- Front window of a robot vacuum's dock; the homing beacon shines through it.
- Datum: the dock's centreline, the floor of the recess and the recess's rear plane.
- Recess: 64 mm high at the rear plane, its floor and roof opening 0.6 degrees toward the front. The tower's sides lie about 136 mm either side of the centreline. A pocket in the roof, 7 mm wide and 4 mm deep from front to rear, takes what is left of the gate on the window's upper edge; its middle lies on the centreline, 18 mm ahead of the rear plane.
- Beacon board: 44 × 18 mm, two 2.2 mm screws 36 mm apart, 12 mm above the recess floor. Its front face stands 4 mm ahead of the rear plane.
- The parked robot's rear comes to 49 mm ahead of the rear plane.
- Passes infrared light and hides what is behind it.
- Touched, wiped and sometimes knocked.
- Yearly need: 50,000.

Dark polycarbonate hides the electronics, lets the infrared codes through and stands a knock.

The pane lies 19 mm ahead of the recess's rear plane. That makes room for board and lamps and keeps about 30 mm from the parked robot. At both ends it curves back with a 22 mm radius to the tower's sides, so the window is one shallow trough 2.2 mm thick and about 271 mm wide.

Its upper and lower edges follow the recess's slope with 0.05 mm of gap, tight enough for a bonded joint.

Two bosses, 12.8 mm long, stand on the inner face and carry the board, so the lamps are located by the window itself. The part is drawn toward the front, with the parting on the polished face.

CAD program (CadQuery, mm):

```python
"""Dock window. The front is toward -y and z points up; x = 0 is the dock's centreline, the recess's rear plane lies at y = 218 and its floor there at z = 39."""

from math import radians, sqrt, tan
import cadquery as cq

SKIN_WALL = 2.2
RIB_DRAFT = 0.6
SMALL_BOSS_D = 4.6
SMALL_PILOT_D = 1.75
DOCK_Y = 230
DOCK_X = 136.3
DOCK_FLAT = 12
SHELF_Z = 39
EAVE_Z = 103
RECESS_Y = DOCK_Y - DOCK_FLAT
PANE_Y, PANE_CORNER = 199, 22
BEACON_Z = 51
BEACON_HOLES = 36
BEACON_Y = 214


def slope(angle):
    return tan(radians(angle))


def turned(x, profile):
    """A profile (radius, y) turned about a beacon screw's axis."""
    return (
        cq.Workplane("XY", origin=(x, 0, BEACON_Z))
        .polyline(profile)
        .close()
        .revolve(360, (0, 0, 0), (0, 1, 0))
    )


def boss(x):
    """A screw boss that stands on the pane, rooted a little way into it."""
    root = PANE_Y + SKIN_WALL - 0.7
    r = SMALL_BOSS_D / 2
    return turned(x, [
        (0, root),
        (r + (BEACON_Y - root) * slope(RIB_DRAFT), root),
        (r, BEACON_Y),
        (0, BEACON_Y),
    ])


def pilot(x):
    """The boss's pilot hole, cored a little way into the pane."""
    root = PANE_Y + SKIN_WALL - 0.7
    thread_end = BEACON_Y - 12 * 0.7
    r = SMALL_PILOT_D / 2
    # a long pin tapers beyond the thread
    return turned(x, [
        (0, root),
        (0.8 * r, root),
        (0.8 * r + (thread_end - root) * slope(RIB_DRAFT), thread_end),
        (r, thread_end),
        (r, BEACON_Y),
        (0, BEACON_Y),
    ])


RECESS_SLOPE = slope(RIB_DRAFT) * (RECESS_Y - 100)


def recess(inset=0):
    """The room under the tower's overhang, in which the window stands."""
    return (
        cq.Workplane("YZ")
        .polyline([
            (100, SHELF_Z - RECESS_SLOPE + inset),
            (RECESS_Y, SHELF_Z + inset),
            (RECESS_Y, EAVE_Z - inset),
            (100, EAVE_Z + RECESS_SLOPE - inset),
        ])
        .close()
        .extrude(200, both=True)
    )


def pane(inset):
    half = DOCK_X - 0.7 + PANE_CORNER - sqrt(PANE_CORNER ** 2 - (PANE_Y + PANE_CORNER - RECESS_Y) ** 2)
    y0, y1 = PANE_Y + inset, 300
    return (
        cq.Workplane("XY", origin=(0, (y0 + y1) / 2, SHELF_Z - 2))
        .rect(2 * (half - inset), y1 - y0)
        .extrude(EAVE_Z - SHELF_Z + 4)
        .edges("|Z")
        .fillet(PANE_CORNER - inset)
    )


window = pane(0).cut(pane(SKIN_WALL)).intersect(recess(0.05))
for x in (BEACON_HOLES / 2, -BEACON_HOLES / 2):
    window = window.union(boss(x)).cut(pilot(x))

result = window
```
